- Presses the rear rubber blade of a floor squeegee against its body, evenly from end to end.
- Datum: the squeegee's arc centre and the floor.
- Blade: 3 thick, 34 high from the floor, outer face at radius 1,321, over 10.8° each side of the middle.
- Body behind the blade: lower edge at z = 18.
- Six M4 bolts pass through at z = 27, at 1.8°, 6° and 9.9° each side. Wing nuts with 8 mm seats are tightened by hand on the outside.
- Operators take it off with bare, wet hands to turn or change the blade.
- Always wet with dirty water and detergent.
- 2,000 a year.

Wing nuts alone would pinch the rubber at six points up to 97 mm apart, so a metal strip must spread their force. It is always wet, which calls for stainless steel 304. The flat blank is laser cut with its holes, then rolled.

It is 1.5 thick and 14 high, rolled to an inner radius of 1,321 to lie on the blade. It runs the blade's full 21.6°, about 498 mm, so the ends are held as well. The six 4.5 holes lie on its middle line at z = 27.

Its upper edge is level with the blade's at z = 34. Its lower edge is at z = 20, 2 above the body's, so the blade can bend back freely below it.

All long edges are polished to a radius of 0.3. A laser-cut edge would cut into the rubber where it bends, and into the operator's fingers.

Sharp edges and square corners at the two ends could cut a wet hand. So the four corners are rounded to a radius of 3 in the flat blank, and the end edges are polished to 0.3 like the long ones.

The model, in CadQuery:

```python
"""Rear strip. The origin is on the floor, 1,300 behind the arc's centre; +y points to the rear."""

import cadquery as cq

THIN = 1.5
SQUEEGEE_R = 1300
SQUEEGEE_ARC = 10.8
SQUEEGEE_W = 36
BLADE_T = 3
STRIP_H = 14
STRIP_EDGE = 0.3
STRIP_CORNER = 3
BOLT_Z = 27
BOLT_ANGLES = (-9.9, -6, -1.8, 1.8, 6, 9.9)

BLADE_R = SQUEEGEE_R + SQUEEGEE_W / 2  # inner face
STRIP_R = BLADE_R + BLADE_T

CLEAR = {3: 3.4, 4: 4.5, 5: 5.5, 6: 6.6, 8: 9}
r = STRIP_R
t = THIN
edge = STRIP_EDGE

centre = (0, -SQUEEGEE_R, 0)
centre_up = (0, -SQUEEGEE_R, 1)

strip = (
    cq.Workplane("YZ", origin=centre)
    .moveTo(r + t / 2, BOLT_Z)
    .rect(t, STRIP_H)
    .revolve(2 * SQUEEGEE_ARC, (0, 0, 0), (0, 1, 0))
    .rotate(centre, centre_up, -SQUEEGEE_ARC)
)

# the four corners of the blank
strip = strip.edges().filter(lambda e: e.Length() < 2 * t).fillet(STRIP_CORNER)

# all round the inner and outer faces
strip = strip.faces().sort(lambda f: f.Area())[-2:].edges().fillet(edge)

bolt_hole = (
    cq.Workplane("XZ", origin=(0, r + t + 1 - SQUEEGEE_R, BOLT_Z))
    .circle(CLEAR[4] / 2)
    .extrude(t + 2)
)
for a in BOLT_ANGLES:
    strip = strip.cut(bolt_hole.rotate(centre, centre_up, -a))

result = strip
```
